A robot's turntable must stop just past a full turn, so its stop pin pushes a loose dog that swings until a lug backs it. You design the dog.

It lies on a flat face and swings on a 10 mm shoulder screw, 127 mm from the turntable's axis; the shoulder stands 16 mm above the face. The pin is S355, 38 mm thick, and travels on a 206 mm radius with its end 3 mm above the face. The lugs are 16 mm high. They back a dog side that lies 11 mm off the pivot's centre line, at 27.5° either way from the radial line, from 33 to 64 mm out from the pivot.

At the end of travel the pin presses about 73 mm from the pivot with 19 kN; in a crash up to about 59 kN, until it bends. Mist and chips get in. 1,500 a year.

The pin bears on the dog along a line only some 12 mm long. At 19 kN the contact pressure is about 1,750 MPa. Mild steel would flatten from about 420 MPa, so the dog is wear steel of 450 HB, and the cheaper pin takes the marks.

It is a plain bar, 100 × 22 mm, laser-cut from 15.88 mm plate. That thickness leaves 0.12 mm of float under the screw's head. Rolled plate can come half a millimetre thicker, and the head would then clamp the dog, so plate over 15.9 mm must first be ground down to 15.88 mm. The 22 mm width puts each side 11 mm off the pivot, flat against its lug. The lug backs it to 64 mm, so the pin overhangs by 9 mm: even 59 kN bends the bar to only about 415 MPa.

The tip is 89 mm from the pivot with 10 mm corners, so the side is still straight where the pin presses. The pivot hole is reamed to 10.1 mm, so that the dog swings freely.

The model, in OpenSCAD:

```openscad
// Stop dog.

$fn = 96;

DOG_LENGTH = 78;
DOG_WIDTH = 22;
DOG_SHEET = 15.88;
DOG_PIVOT = 10;
DOG_CORNER = 10;
eps = 0.01;

module oblong(length, width, radius) {
    offset(r = radius)
        square([length - 2 * radius, width - 2 * radius], center = true);
}

difference() {
    linear_extrude(DOG_SHEET)
        translate([DOG_LENGTH / 2, 0])
            oblong(DOG_LENGTH + DOG_WIDTH, DOG_WIDTH, DOG_CORNER);

    // pivot
    translate([0, 0, -eps])
        cylinder(d = DOG_PIVOT + 0.1, h = DOG_SHEET + 2 * eps);
}
```
